- Thumb button that frees the blade of a tube cutter. 100,000 a year.
- Datum: pivot axis; z outward from the tool's mid-plane; button axes turned 3° on the tool.
- Pocket: oval, 33.1 × 17.5 mm at its floor, z = 9.9, centred on y = -1.4. A sloping rim round it averages z = 13.9.
- Stroke: 2.2 mm, ended by the floor. It must go down level wherever it is pressed.
- Guide available: a round hole in the pivot shaft, 4 mm wide at z = 12.2, narrowing 0.55° a side to z = 1.6.
- Two springs, 5.2 mm in diameter and 4.7 mm long when fitted, stand on the floor 22 mm apart.
- Two openings in the floor, 2.4 × 4.8 mm at x = ±7.4, lead to the cheek's inner face at z = 8.4.
- On the right, the button must push a lever whose top is at z = 6.5.
- Fitted from outside, without screws; gloves, wet, cold.

It slides, snaps in and must be easy to see, so I mould it in red acetal. The shell is 1.5 mm thick and 32.3 × 16.7 mm, with 0.4 mm of room all round. Its skirt stands 2.2 mm above the pocket's floor, which sets the stroke.

A cored stem runs about 8 mm deep in the shaft's hole with 0.13 mm of play. Pressed at one end, the button tilts by only about a quarter of a millimetre there.

Two legs pass through the floor. Their barbs catch about 0.5 mm under the cheek and hold the button against its springs. Slits beside each leg give it 5.5 mm to bend. The strain on snapping in is about 1.5 × 1.5 × 0.5 / 5.5² = 3.7 %, which acetal can take once. The right leg ends at z = 6.8, so it has 0.3 mm of idle travel before it meets the lever.

A raised pad marks where the thumb goes.

CAD program (FreeCAD, mm):

```python
"""Button."""

import math

import FreeCAD as App
import Part
from FreeCAD import Vector

PLASTIC_DRAFT = 1
ROOT_RADIUS = 0.5
CHEEK_FACE = 8.4
GUIDE = 4
GUIDE_DRAFT = 0.55
OVAL_Y = -1.4
OVAL_CENTRES = 15.6
BUTTON_WIDTH = 16.7
RIM_TOP = 13.9
PAD_Y, PAD_SIZE, PAD_RISE = -5.9, (20.5, 14.5), 0.35
FLOOR = 9.9
BUTTON_TOP = 16.1
BUTTON_WALL = 1.5
TRAVEL = 2.2
SKIRT, ROOF = FLOOR + TRAVEL, BUTTON_TOP - BUTTON_WALL
STEM, STEM_CORE, STEM_END = GUIDE - 0.08, 2, 4  # slides in the pivot shaft and keeps the button level
LEG = 4
LEG_END = 6.8
LEG_SLIT = 1
BARB = 0.8


def draw_in(height, draft):
    """How far a drafted side moves inwards over a height."""
    return abs(height) * math.tan(math.radians(draft))


def oval(y, z, length, width, height, draft):
    """An oval block, long in Y, that narrows upwards from z."""
    centres = length - width
    bottom = width / 2
    top = bottom - draw_in(height, draft)
    start = y - centres / 2
    middle = Part.Face(Part.makePolygon([
        Vector(-bottom, start, z), Vector(bottom, start, z),
        Vector(top, start, z + height), Vector(-top, start, z + height),
        Vector(-bottom, start, z),
    ])).extrude(Vector(0, centres, 0))
    end = Part.makeCone(bottom, top, height, Vector(0, y + centres / 2, z), Vector(0, 0, 1), 180)
    other_end = end.rotated(Vector(0, y, z), Vector(0, 0, 1), 180)
    return middle.multiFuse([end, other_end]).removeSplitter()


def bar(x, y, length, width, height):
    """A bar along X, from the skirt's edge up or down, whose sides draw in."""
    near = width / 2
    far = near - draw_in(height, PLASTIC_DRAFT)
    start = x - length / 2
    return Part.Face(Part.makePolygon([
        Vector(start, y - near, SKIRT), Vector(start, y + near, SKIRT),
        Vector(start, y + far, SKIRT + height), Vector(start, y - far, SKIRT + height),
        Vector(start, y - near, SKIRT),
    ])).extrude(Vector(length, 0, 0))


def edges_at(shape, z):
    """The edges that lie level at height z."""
    return [e for e in shape.Edges if abs(e.CenterOfMass.z - z) < 0.01]


def leg_slits():
    """The gaps in the button's skirt that let its legs spring."""
    slits = []
    for x in (-(BUTTON_WIDTH - BUTTON_WALL) / 2, (BUTTON_WIDTH - BUTTON_WALL) / 2):
        for y in (-(LEG + LEG_SLIT) / 2, (LEG + LEG_SLIT) / 2):
            slit = bar(x, OVAL_Y + y, 2 * BUTTON_WALL, LEG_SLIT, RIM_TOP - SKIRT)
            long_edges = [e for e in edges_at(slit, RIM_TOP) if e.Length > LEG_SLIT]
            slits.append(slit.makeFillet(0.4, long_edges))
    return slits


outer, inner = BUTTON_WIDTH / 2, BUTTON_WIDTH / 2 - BUTTON_WALL

# their barbs catch under the cheek
profile = [
    (inner, SKIRT), (inner + 0.2, LEG_END), (outer, LEG_END), (outer + BARB, CHEEK_FACE - 0.3), (outer + BARB, CHEEK_FACE),
    (outer + 0.06, CHEEK_FACE), (outer, SKIRT), (inner, SKIRT),
]
leg = Part.Face(Part.makePolygon([Vector(x, OVAL_Y - LEG, z) for x, z in profile])).extrude(Vector(0, 2 * LEG, 0))
# the legs' sides draw in towards their ends
leg_sides = bar(0, OVAL_Y, 2 * BUTTON_WIDTH, LEG, -(SKIRT - LEG_END + 1))
leg = leg.common(leg_sides)
legs = [leg, leg.mirror(Vector(0, 0, 0), Vector(1, 0, 0))]

button = oval(OVAL_Y, SKIRT, OVAL_CENTRES + 2 * outer, 2 * outer, BUTTON_TOP - SKIRT, PLASTIC_DRAFT)
button = button.makeFillet(0.5, edges_at(button, BUTTON_TOP))
pad = oval(PAD_Y, BUTTON_TOP, *PAD_SIZE, PAD_RISE, 30)

# hollow, with a cored stem
hollow = oval(OVAL_Y, SKIRT, OVAL_CENTRES + 2 * inner, 2 * inner, ROOF - SKIRT, PLASTIC_DRAFT)
stem_height = ROOF - STEM_END
stem_draw = draw_in(stem_height, GUIDE_DRAFT)
stem = Part.makeCone(STEM / 2 - stem_draw, STEM / 2, stem_height, Vector(0, 0, STEM_END))
core = Part.makeCone(STEM_CORE / 2, STEM_CORE / 2 - stem_draw, stem_height, Vector(0, 0, STEM_END))

button = button.fuse(pad).cut(hollow).fuse(stem).removeSplitter()
button = button.makeFillet(ROOT_RADIUS, edges_at(button, ROOF))
button = button.cut(core)
for slit in leg_slits():
    button = button.cut(slit)

result = button.multiFuse(legs).removeSplitter()
Part.show(result)
```
